The fixed end of a trigger's return spring needs a holder under the machine's column. The column's flat underside has two M4 threads. From the first, the second lies 22 mm forward and 36 mm to the far side. The spring's moving hook sits on a post 41 mm forward of the first thread, 9 mm to the near side and 6.5 mm below the underside. The spring runs straight back from there, parallel to the machine's length, and measures 25 mm between its hooks at rest. Its wire is 0.6 mm thick and it pulls with up to 11 N. The trigger itself swings past 14 mm below the underside. Make 3,000 a year for a dry workroom.

The load is light, so a bent plate of 2 mm DC01 is enough, zinc plated against rust. The plate measures 38 x 51 mm and spans both screws, which have 4.5 mm holes.

At its near edge a tab 8 mm wide bends down. The middle of its thickness is 9 mm to the near side of the first screw, right on the spring's line, so the pull lies in the plane of the tab and doesn't bend it open. The tab ends 10.5 mm below the column and clears the trigger by 3.5 mm.

A 2 mm hole takes the hook, 16 mm forward of the first screw, which gives the spring its 25 mm. It is drilled in a jig after bending, so that the bend's error doesn't move it.

Slits 1 mm wide beside the tab let it fold without tearing the plate's edge. The blank is cut by laser.

The model, in CadQuery:

```python
"""Spring anchor, placed as in the machine: x runs forward, y to the far side and z up.

The first thread is at (-47, -18, 232), in the column's underside.
"""

from math import radians, sin
import cadquery as cq

COLUMN_UNDER = 232
ANCHOR_SCREWS = [(-47, -18), (-25, 18)]
POST_Z = 225.5

t = 2
radius = 2
under = COLUMN_UNDER - t
bend_y, bend_z = -24, under - radius
s = sin(radians(45))

# Base plate, with a gap for the flange and its reliefs
plate = (
    cq.Workplane("XY", origin=(0, 0, under))
    .moveTo(-38, 0.5)
    .rect(38, 51)
    .extrude(t)
    .edges("|Z")
    .fillet(3)
)
gap = cq.Workplane("XY", origin=(0, 0, under)).moveTo(-32, -24).rect(10, 4).extrude(t)
screws = cq.Workplane("XY", origin=(0, 0, under)).pushPoints(ANCHOR_SCREWS).circle(4.5 / 2).extrude(t)

# Flange, folded down
flange = (
    cq.Workplane("YZ", origin=(-36, 0, 0))
    .moveTo(-22, COLUMN_UNDER)
    .lineTo(bend_y, COLUMN_UNDER)
    .threePointArc((bend_y - (radius + t) * s, bend_z + (radius + t) * s), (bend_y - radius - t, bend_z))
    .lineTo(bend_y - radius - t, 221.5)
    .lineTo(bend_y - radius, 221.5)
    .lineTo(bend_y - radius, bend_z)
    .threePointArc((bend_y - radius * s, bend_z + radius * s), (bend_y, under))
    .lineTo(-22, under)
    .close()
    .extrude(8)
    .edges("|Y")
    .edges("<Z")
    .fillet(2)
)
post = cq.Workplane("XZ", origin=(-31, -28, POST_Z)).circle(2 / 2).extrude(-t)

result = plate.cut(gap).cut(screws).union(flange).cut(post)
```
